Two plug tabs per module bring in the trigger signal, 40,000 a year. Datum: the blade's axis on top of a plastic bridge, z up, mm.

The plug takes a DIN 46244 blade, 2.8 × 0.8, ending at z 13. The bridge is 3 thick and has a slot 2.6 × 0.8 for fixing; below it is free space. After the tab is fitted, a cover comes down over it. Its socket floor lies from z 3 to z 4.5, with an opening that narrows upward to 3.2 × 1.2.

The plug pushes and pulls with up to 40 N, and the tab must not come out. An AWG24 lead is soldered on below the socket floor. It arrives from −y, along the blade's width. On the +y side the case wall is 2.3 from the axis. The second tab stands 5.5 away, face to face.

A plug contact wants a springy, solderable sheet of exactly 0.8 mm: phosphor bronze, stamped in a progressive die and tinned.

The blade is 2.8 mm wide with a chamfered tip and a 1.2 mm hole 3.2 mm below it. Below the bridge's top a 2.6 mm shank, 4 mm long, fills the slot. Two rows of barbs bite 0.1 mm into each side, which holds the tab until the cover is on.

The 40 N goes into a shoulder 2.7 mm high. Pushing, it sits on the bridge. Pulling, its −y side meets the socket floor after 0.3 mm, so the barbs don't carry the plug's pull alone.

The shoulder reaches 4.85 mm toward −y, where a second 1.2 mm hole takes the lead, away from the plug. Toward +y it stops at 2 mm, 0.3 mm short of the wall.

The model, in FreeCAD:

```python
"""Control tab."""

import math

import FreeCAD as App
import Part
from FreeCAD import Vector

PLAY = 0.2
BRIDGE_TOP = 31
TAB_W = 2.8
TAB_T = 0.8
TAB_TOP = 44
TAB_LEAD, TAB_HOLE, TAB_HOLE_DOWN = 0.7, 1.2, 3.2
TAB_ARM = 3.5
TAB_HEEL = 2
SHOULDER_H = 2.7
SHANK_W, SHANK_L, BARB, BARB_L = 2.6, 4, 0.1, 1.2
TAB_EYE_Z = BRIDGE_TOP + SHOULDER_H / 2
TAB_HOLES = [(0, TAB_TOP - TAB_HOLE_DOWN - BRIDGE_TOP), (-TAB_ARM, TAB_EYE_Z - BRIDGE_TOP)]


def symmetric_plate(half):
    """Plate of the tab's thickness, from the right half of its outline, bottom to top."""
    outline = half + [(-x, y) for x, y in reversed(half)]
    points = [Vector(x, y, -TAB_T / 2) for x, y in outline]
    return Part.Face(Part.makePolygon(points + points[:1])).extrude(Vector(0, 0, TAB_T))


def upright_edges(shape):
    """Edges through the thickness."""
    return [e for e in shape.Edges if abs(e.CenterOfMass.z) < TAB_T / 4]


def tab_blank():
    """Blade and barbed shank along y, from the underside of a shoulder that carries the solder eye."""
    blade_l = TAB_TOP - BRIDGE_TOP
    blank = symmetric_plate([
        (SHANK_W / 2 - TAB_LEAD, -SHANK_L),
        (SHANK_W / 2, -SHANK_L + TAB_LEAD),
        (SHANK_W / 2, 0),
        (TAB_W / 2, 0),
        (TAB_W / 2, blade_l - TAB_LEAD),
        (TAB_W / 2 - TAB_LEAD, blade_l),
    ])

    # shut in between bridge and socket floor
    shoulder_l = TAB_HEEL + TAB_ARM + SHOULDER_H / 2
    shoulder = Part.makeBox(shoulder_l, SHOULDER_H, TAB_T, Vector(TAB_HEEL - shoulder_l, 0, -TAB_T / 2))
    shoulder = shoulder.makeFillet(TAB_T / 3, upright_edges(shoulder))
    blank = blank.fuse(shoulder).removeSplitter()

    roots = [e for e in upright_edges(blank) if -PLAY < e.CenterOfMass.y < SHOULDER_H + PLAY]
    blank = blank.makeFillet(TAB_T / 4, [e for e in roots if abs(e.CenterOfMass.x) < TAB_W / 2 + PLAY])

    # barbs that bite into the slot
    barb_x = SHANK_W / 2 + BARB
    barbs = []
    for y in (-BARB_L, -2 * BARB_L):
        barbs.append(symmetric_plate([
            (barb_x - BARB_L / math.tan(math.radians(80)), y - BARB_L / 2),
            (barb_x, y + BARB_L / 2),
        ]))
    return blank.multiFuse(barbs).removeSplitter()


tab = tab_blank()
for x, y in TAB_HOLES:
    tab = tab.cut(Part.makeCylinder(TAB_HOLE / 2, 2 * TAB_T, Vector(x, y, -TAB_T)))

result = tab
Part.show(result)
```
